A pool robot is shipped with a key in its underside that keeps it switched off; the owner pulls it out before use and puts it back for storage. The key carries a 20 x 3 mm magnet, which opens a reed switch 12 mm off the axis and about 22 mm inside the robot's skin. Its socket, measured from that skin, is round, 40 mm across and 4.5 mm deep, with a closed end. The ground is 21 mm away when the robot stands. It must not fall out in a dropped carton, yet come out with one finger. Wet hands, chlorine and sun are normal. One goes with each of 20,000 robots a year.

EPDM stands chlorine and sun, and its stretch does the holding. The plug is 40.9 mm across, 0.9 more than the socket, so it grips by friction and needs no latch. A plain plug would also seal the socket's closed end: over 40 mm across, suction could hold it with up to about 125 N, far too much for one finger. So two grooves, 2 mm wide and 1.5 mm deep, let air in behind it. Each runs along the whole height of the plug's side and on across its inner end, to 12 mm from the middle, beneath a foot of the loop. With grooves in its side alone, the flat end could still hold like a suction cup. The socket squeezes the plug by 0.45 mm all round, which leaves the grooves about 1 mm deep at the side.

A loop of 4 mm section is moulded on. It stands 12.5 mm out from the robot's skin, 8.5 mm short of the ground, and leaves an opening 6.5 mm high. That is tight: a fingertip hooks its edge rather than passing through, so the pull with wet hands is to be tested. The plug's edge stands 2 mm proud of the skin.

The magnet belongs as near to the switch as it can get, so it sits at the plug's inner end. The rubber is pressed round it and holds it behind a lip 1 mm thick. The 12 mm opening in that lip is where the mould's slide carries the magnet. It is magnetised after moulding, since the heat would weaken it. Left empty, the opening would leave the magnet's face bare to chlorinated water from a wet socket, which gets through pores in the plating and rusts it. So the opening, 12 mm across and 1 mm deep, is filled flush with epoxy resin after moulding. The resin holds well to the plating but poorly to EPDM. To keep water from creeping past it under the lip, the magnet is coated with a rubber-to-metal bonding agent before moulding, except where the slide holds it.

The model, in FreeCAD:

```python
"""Magnetic cap. z = 0 is the robot's skin, and z points out of the robot, toward the ground."""

import math
import FreeCAD as App
import Part
from FreeCAD import Vector

DRAFT = 0.6
KEY_R = 20
KEY_H = 4.5
KEY_PROUD = 2
KEY_MAGNET, KEY_LIP = 20, 1
MAGNET_H = 3
VENT_W, VENT_DEEP, VENT_FROM = 2, 1.5, 12       # air grooves, which start this far from the axis


def lean(length, draft=DRAFT):
    return abs(length) * math.tan(math.radians(draft))


def block(x0, x1, y0, y1, z0, z1):
    return Part.makeBox(abs(x1 - x0), abs(y1 - y0), abs(z1 - z0), Vector(min(x0, x1), min(y0, y1), min(z0, z1)))


def rod(at, d, length):
    return Part.makeCylinder(d / 2, length, at)


def post(at, d, length, draft=DRAFT):
    """A drafted boss or core: d across at its free end, growing toward its root."""
    return Part.makeCone(d / 2, d / 2 + lean(length, draft), length, at)


def loop_grip(z, radius, thick, sunk=0.0):
    """An arch that stands on the face at z, its centre sunk this far under it."""
    ring = Part.makeTorus(radius, thick / 2)
    ring.Placement = App.Placement(Vector(0, 0, z - sunk), App.Rotation(Vector(1, 0, 0), -90))
    return ring.common(block(-30, 30, -9, 9, z - 1, z + 30))


cap = post(Vector(0, 0, -KEY_H), 2 * KEY_R + 0.9, KEY_H + KEY_PROUD)
cap = cap.fuse(loop_grip(KEY_PROUD, 15.5, 4, 7)).removeSplitter()

# the magnet is moulded in, and magnetised afterwards; epoxy resin then fills the opening
cap = cap.cut(rod(Vector(0, 0, KEY_LIP - KEY_H), KEY_MAGNET, MAGNET_H))
cap = cap.cut(rod(Vector(0, 0, -KEY_H), 12, KEY_LIP))

for side in (1, -1):        # an air groove beneath each foot of the loop, across the inner end and along the side
    cap = cap.cut(block(side * VENT_FROM, side * (KEY_R + 2), -VENT_W / 2, VENT_W / 2, -KEY_H - 1, VENT_DEEP - KEY_H))
    cap = cap.cut(block(side * (KEY_R + 0.45 - VENT_DEEP), side * (KEY_R + 2), -VENT_W / 2, VENT_W / 2, -KEY_H - 1, KEY_PROUD + 1))

result = cap.removeSplitter()
Part.show(result)
```
